On each side of our delivery robot a pivoting rocker carries the drive wheel in front and a caster behind. This part joins the caster to the rocker.

Take the pivot as datum, y toward the drive wheel. The rocker has a flat seat, 36 mm wide, from y = -24 to 32, with four M5 threads at x = ±9 and y = -16 and 24. The caster's swivel axis is at y = -94 and 6 mm outward of the rocker's middle on both sides: x = 6 on the robot's right, x = -6 on its left. Its plate is 60 mm square with M6 holes 46 mm apart, and its top face is level with the rocker's seat.

The worst threshold pushes the caster up with 1 kN at its wheel, which trails 22 mm behind the swivel axis. The place is indoors and covered. Both sides together need 4,000 a year; one shape for both would be welcome.

Seat and caster plate lie in one plane, so a flat plate on top of both does the job without a bend. It is 36 mm wide on the rocker and widens to 64 mm over the caster, 2 mm more than the plate on each side.

The worst section runs through the two rear M5 holes, 100 mm from the trailing wheel's axle. 1 kN gives 100 N m there, and 25 mm of net width at 10 mm thickness has 417 mm³: 240 MPa. 6061-T6 yields at about 275 MPa. At 8 mm the same load would give 375 MPa and bend the plate, so it is 10 mm.

The 6 mm offset makes the outline handed, but a flat plate with plain through holes can simply be turned over for the other side. One part number therefore serves both.

The outline is laser-cut and the holes are drilled, 5.5 mm for the rocker's screws and 6.6 mm for the caster's. All corners are rounded to 6 mm.

The part in CadQuery (millimetres):

```python
"""Caster arm."""

import cadquery as cq

SIDES = (-1, 1)
CLEAR = {3: 3.4, 4: 4.5, 5: 5.5, 6: 6.6, 8: 9, 10: 10.5}
REAR_CASTER_Y = 174
CASTER_BOLTS = 46
CASTER_PLATE = 60
CASTER_XS = (158, 140)  # front and rear: as far out as they can swivel inside the skirt
ROCKER_X = 134
ROCKER_W = 36
ROCKER_ARM = 80
ARM_T, ARM_SEAT, ARM_BOLTS = 10, (-24, 32), [(x * 9, y) for x in SIDES for y in (-16, 24)]  # the caster's arm, on top of the rocker


def shifted(points, dx=0, dy=0):
    return [(x + dx, y + dy) for x, y in points]


CASTER_SCREWS = [(x * CASTER_BOLTS / 2, y * CASTER_BOLTS / 2) for x in SIDES for y in SIDES]
ARM_CASTER = (CASTER_XS[1] - ROCKER_X, ROCKER_ARM - REAR_CASTER_Y)


def make_caster_arm():
    """In the rocker's plan; it is turned over for the other side."""
    (x, y), half, plate = ARM_CASTER, ROCKER_W / 2, CASTER_PLATE / 2 + 2
    right, left = ([(s * half, ARM_SEAT[1]), (s * half, ARM_SEAT[0]), (x + s * plate, y + plate), (x + s * plate, y - plate)] for s in SIDES)
    return (
        cq.Workplane("XY")
        .polyline([*right, *left[::-1]])
        .close()
        .extrude(ARM_T)
        .edges("|Z")
        .fillet(6)
        .faces(">Z")
        .workplane(origin=(0, 0, 0))
        .pushPoints(ARM_BOLTS)
        .hole(CLEAR[5])
        .pushPoints(shifted(CASTER_SCREWS, x, y))
        .hole(CLEAR[6])
    )


result = make_caster_arm()
```
